Please design the piece that lets an M10 bolt in the end of an axle hold a wheel on. The same piece should fit all four wheels of the robot, 480 a year.

Taking the axle's centre as datum: the wheel's hub has a bore of 25 mm, with a keyway 8 wide that reaches 15.8 from the centre. The hub's face is flat out to at least 26 mm from the centre. The axle ends 0.5 mm below that face. The bolt is 25 long with a 22.3 mm flange, and the axle is tapped 24 deep. On the driven axle it pulls with 20 kN and clamps wheels, spacers and bearings together; on the other axle the hubs are nylon and it pulls with 4 kN. Screw heads stand round the hub from 36 mm outwards. Expect wet and dirt.

The bolt's flange is 22.3 mm and the hub's bore 25, so without a plate between them the flange would drop into the bore and clamp only the axle. The cap bridges that step.

Its outside is 40 mm. That covers the keyway and gives about 740 mm² of contact: 27 MPa on a steel hub at 20 kN, and 5.4 MPa on nylon at 4 kN. It also stays well inside the ring of screw heads.

The thickness is 5 mm. At the edge of the bore the plate is sheared by 20,000 / (π x 25 x 5) = 51 MPa, which S235 takes. The bolt keeps 19.5 mm in the thread, nearly twice its diameter, without reaching the bottom. Because the axle ends 0.5 below the hub, a flat cap presses on the hub alone. So it is a plain laser-cut disc with an 11 mm hole, tumbled and zinc plated, and can't be fitted the wrong way round.

The model, in CadQuery:

```python
"""Axle cap."""

import cadquery as cq

CLEAR = {3: 3.4, 4: 4.5, 5: 5.5, 6: 6.6, 8: 9, 10: 11}  # ISO 273 medium clearance holes
END_CAP_D = 40
END_CAP_T = 5

d = END_CAP_D
bore = CLEAR[10]
length = END_CAP_T

result = cq.Workplane("XY").circle(d / 2).circle(bore / 2).extrude(length)
```
